A belt drive on a robot's wrist runs under a cast cover, and the joint between cover and wrist must keep out dust and water jets (IP65). Design the seal for that joint.

Sizes in mm from the lower pulley's axis, z toward the upper one:
- The wrist's face is round below, radius 96 about the axis. Its sides taper to x = ±82 at z = 308, with corners of 30.
- The cover has the same outline, 0.5 smaller all round, and its opening lies 17 inside the wrist's edge.
- Ten M5 screws at (±40, 301), (±79, 220), (±84, 110), (±82.2, −34.1) and (±34.1, −82.2) pull an aluminium rim 8 thick.
- Both faces are milled flat. Some grease may reach the joint.
- Sixteen pockets, 13 across and 16 deep, sink other screws' heads into the wrist's face. They lie on a circle of 168 about the axis, every 22.5° from 11.25°, and the lower ten reach under the cover's rim.
- The cover comes off for belt changes.
- 200 a year.

The screws are up to 144 mm apart and the rim is only 8 thick, so the seal has to be soft enough to fill the joint midway between them. I take a flat gasket of NBR, which stands grease, cut from 1.5 mm sheet. The screws squeeze it to 1.2, a fifth of its thickness. A moulded cord would need a groove and a tool, which 200 a year don't justify.

The outline stands 1 mm inside the wrist's edge, to leave the squeezed rubber some room. Rubber keeps its volume, so the band grows from 16 to 20 wide, about 2 each way, and a bead of about 1 still shows past the wrist's edge. That does the seal no harm. The opening follows the cover's, which leaves a band 16 wide. The screw centres lie 7 inside the wrist's edge. With 5.5 holes about 3 mm of rubber remains outside each screw and 7 inside, and the wider inner strip is what seals there. At the ten pockets it is the other way round: they reach about 2 into the gasket's opening, so only the strip outside them seals, 4.8 wide at the narrowest. The seal stays unbroken, as 8 of rubber lies between a screw's hole and the next pocket. The holes also locate the gasket while the cover goes on.

CAD program (CadQuery, mm):

```python
"""Belt cover gasket, flat in the xy plane: y here is the brief's z."""

import math
import cadquery as cq

CLEARANCE = {3: 3.4, 4: 4.5, 5: 5.5, 6: 6.6, 8: 9, 10: 11, 12: 13.5, 16: 17.5, 20: 22}
GASKET = (1.5, 1.2)  # flat gaskets, free and squeezed


def polar(radius, degrees):
    return radius * math.cos(math.radians(degrees)), radius * math.sin(math.radians(degrees))


BOX_HALF = 80
BOX_TOP = 308
WRIST_R = 96
BELT_COVER_FLANGE = 13
BELT_COVER_BOLTS = [(s * x, z) for x, z in ((40, 301), (79, 220), (84, 110), polar(89, -22.5), polar(89, -67.5)) for s in (1, -1)]


def wrist_outline(inset=0.0):
    """The wrist's face, or a line so far inside its edge: round at the lower pulley, square at the upper one."""
    r, half, top = WRIST_R - inset, BOX_HALF + 2 - inset, BOX_TOP - inset
    spread = (r - half) / top * r
    corners = [(-r - spread, -r), (r + spread, -r), (half, top), (-half, top)]
    return (
        cq.Sketch()
        .polygon([*corners, corners[0]])
        .vertices("<Y")
        .fillet(r - 2)
        .reset()
        .vertices(">Y")
        .fillet(30 - inset)
        .reset()
    )


outside = wrist_outline(1)
opening = wrist_outline(BELT_COVER_FLANGE + 4)
thread = 5
bolts = BELT_COVER_BOLTS

rubber = (
    cq.Workplane("XY")
    .placeSketch(outside)
    .extrude(GASKET[0])
    .cut(cq.Workplane("XY").placeSketch(opening).extrude(GASKET[0]))
)

result = rubber.cut(
    cq.Workplane("XY").pushPoints(bolts).circle(CLEARANCE[thread] / 2).extrude(GASKET[0])
)
```
